- Joins a servo motor, which hangs shaft up, to the bearing barrel above it in a robot's shoulder drive.
- Motor: 110 mm square flange, 17 mm thick, pilot 95 mm across and 3 mm high, four holes for M8 on a 130 mm circle at 45°. Its screws come from below. It weighs 6.8 kg and gives 4 N m, 12 N m at peak.
- Barrel: 92 mm across, with a pilot 56 mm across and 4 mm long that points down; four M6 threads, 15 mm deep, on a 72 mm circle at 45°.
- Both share one vertical axis, and the shaft coupling on it is 32 mm across.
- The barrel's end face is 18 mm above the motor's face.
- Indoors, dusty; 200 a year.

Two bolt circles of different size have to meet on one axis. I mill a 110 mm square of 6061-T6, 18 mm thick, from both sides.

The 56 mm bore goes right through: it centres the barrel and lets the coupling pass. The 95 mm motor seat is 4 mm deep, so the 3 mm pilot can't bottom before the flange lands.

The M6 heads have to vanish under the motor. They sit in 11 mm counterbores, 7 mm below the seat's floor, and reach only 41.5 mm from the axis, inside the 47.5 mm pilot. That leaves 7 mm of plate under each head. The plate therefore goes onto the barrel first, and the motor follows.

The M8 threads run through the full thickness. A 30 mm screw through the motor's 17 mm flange engages 13 mm, about 1.6 diameters, which suits aluminium.

The part in build123d (millimetres):

```python
"""Shoulder motor plate."""

import math
from collections import namedtuple
from build123d import *

LEAD = 0.5  # lead-in chamfer
J1_PLATE_T = 18
MOTOR_RECESS = 4
CARTRIDGE_PILOT = 56
CARTRIDGE_FOOT_PCD = 72
SUNK = {"cartridge": 5, "plate": 7, "rim": 7, "shoulder stop": 8.5, "hub": 2, "feeder": 8, "outer ring": 5.4, "inner ring": 7, "case": 12,
        "foot": 2, "rail": 5.3, "carriage": 4.5, "stop": 18.5, "head": 6.5, "tower": 6.5, "hanger": 5, "tenon": 8.5, "hood": 32, "collar": 6,
        "arm": 4, "holder": 5.5, "cap": 10}
PITCH = {3: 0.5, 4: 0.7, 5: 0.8, 6: 1, 8: 1.25, 10: 1.5, 12: 1.75, 16: 2, 20: 1.5, 32: 1.5}  # M20 and M32: gland threads
CLEARANCE = {3: 3.4, 4: 4.5, 5: 5.5, 6: 6.6, 8: 9, 10: 11, 12: 13.5, 16: 17.5}
COUNTERBORE = {3: 6.5, 4: 8, 5: 10, 6: 11, 8: 15, 10: 18}
Servo = namedtuple("Servo", "frame length flange pilot pcd screw shaft reach key cap_d cap_l")
SERVO_110 = Servo(110, 187, 17, 95, 130, 8, 19, 55, 6, 84, 58)
UP = (0, 0, 1)
DOWN = (0, 0, -1)
HANGING = (Align.CENTER, Align.CENTER, Align.MAX)


def polar(radius, angles, x=0, y=0):
    return [(x + radius * math.cos(math.radians(a)), y + radius * math.sin(math.radians(a))) for a in angles]


def circle_of(count, pcd, start=0, x=0, y=0):
    return polar(pcd / 2, [start + 360 * k / count for k in range(count)], x, y)


def at_z(spots, z):
    return [(x, y, z) for x, y in spots]


def motor_holes(servo, x=0, y=0):
    return circle_of(2 if servo.frame < 50 else 4, servo.pcd, 45, x, y)


CARTRIDGE_FOOT_HOLES = circle_of(4, CARTRIDGE_FOOT_PCD, 45)


def seats(points, out):
    """Places whose z axis points out of the work."""
    return [Location(Plane(origin=p, z_dir=out)) for p in points]


def holes(points, out, d, depth):
    with Locations(*seats(points, out)):
        Cylinder(d / 2, depth, align=HANGING, mode=Mode.SUBTRACT)


def core_hole(m):
    return round(m - PITCH[m], 1)


def tapped(points, out, m, depth, blind=True):
    """Threads at the major diameter; under a blind one the core hole runs on for three pitches."""
    holes(points, out, m, depth)
    if blind:
        holes(points, out, core_hole(m), depth + 3 * PITCH[m])


def cleared(points, out, m, depth, sunk=0):
    holes(points, out, CLEARANCE[m], depth)
    if sunk:
        holes(points, out, COUNTERBORE[m], sunk)


def seat(point, out, d, depth):
    """A bore that locates something, with its lead-in."""
    holes([point], out, d, depth)
    with Locations(*seats([point], out)):
        Cone(d / 2 - LEAD, d / 2 + LEAD, 2 * LEAD, align=HANGING, mode=Mode.SUBTRACT)


with BuildPart() as flange:
    with BuildSketch():
        RectangleRounded(SERVO_110.frame, SERVO_110.frame, 6)
    extrude(amount=J1_PLATE_T)
    seat((0, 0, 0), DOWN, SERVO_110.pilot, MOTOR_RECESS)
    seat((0, 0, J1_PLATE_T), UP, CARTRIDGE_PILOT, J1_PLATE_T)
    cleared(at_z(CARTRIDGE_FOOT_HOLES, MOTOR_RECESS), DOWN, 6, J1_PLATE_T, sunk=SUNK["plate"])
    tapped(at_z(motor_holes(SERVO_110), 0), DOWN, 8, J1_PLATE_T, blind=False)

result = flange.part
```
